- Contact for the M12 plug of a proximity sensor. It carries supply or signal from a cordset socket to a lead inside.
- Datum: hidden face of the plug's polyamide floor, plus toward the cordset. The floor is 1 mm thick, with four 0.97 mm holes on a 5 mm circle.
- Cordset end: 1 mm round, reaching +7 mm.
- Behind the floor, an AWG32 lead is soldered by hand to three of the four. Epoxy then fills the space.
- Room behind, about the plug's axis: a sleeve of 6.7 mm bore starts at −0.5 mm. A circuit board's tongue ends at −1.6 mm and may sweep a 1.55 mm radius; it widens from −3.6 mm.
- Loads: 30 N plugging or unplugging, shared by four, so 7.5 N each way; 0.21 A.
- Coolant and oil about, −25 to 70 °C; IP67 with the cordset on.
- 800,000 a year.

At 800,000 a year, this is a cold-headed part: 1 mm wire, pointed and given its collar in one blow. The collar takes about 1.3 mm of wire, or 1.3 diameters, which ductile C260 brass can upset in one go. Nickel and gold plating keep the contact from tarnishing.

The pin is 9 mm long and 1 mm thick at both ends, so the wire needs no drawing down. It is pressed through the floor from behind, 0.03 mm tight, until the collar stops it with 6 mm standing proud. The 0.25 mm chamfer leads it into the hole and later into the socket.

The collar is 1.6 mm across and 0.5 mm thick. Unplugging pulls it against the floor at 7.5 N / 1.23 mm² = 6 MPa. Plugging pushes the other way, against the press grip and the epoxy behind. 

The 1.5 mm tail gives the lead a place to be soldered, and passes the board's tongue by 0.45 mm.

The model, in FreeCAD:

```python
"""Pin. A round contact, pressed through the insert's floor up to its collar. A lead is soldered to its tail.

Built round its own axis, with z = 0 in the sensor's sensing face and +z toward the cordset.
The datum, the hidden face of the plug's floor, is at z = 61 (INSERT_START).
"""

import FreeCAD as App
import Part
from FreeCAD import Vector

BARREL_END = 70
RIM_T = 1
CUP_DEPTH = 9
FLOOR_T = 1
PIN_D = 1
PIN_OUT = 6
PIN_CHAMFER = 0.25
PIN_TAIL, COLLAR_D, COLLAR_T = 1.5, 1.6, 0.5
LENGTH = BARREL_END + RIM_T
CUP_FLOOR = LENGTH - CUP_DEPTH
INSERT_START = CUP_FLOOR - FLOOR_T
PIN_START = INSERT_START - COLLAR_T - PIN_TAIL

pin = Part.makeCylinder(PIN_D / 2, CUP_FLOOR + PIN_OUT - PIN_START, Vector(0, 0, PIN_START))
top_edge = max(pin.Edges, key=lambda e: e.CenterOfMass.z)
pin = pin.makeChamfer(PIN_CHAMFER, [top_edge])
collar = Part.makeCylinder(COLLAR_D / 2, COLLAR_T, Vector(0, 0, INSERT_START - COLLAR_T))
pin = pin.fuse(collar).removeSplitter()

result = pin
Part.show(result)
```
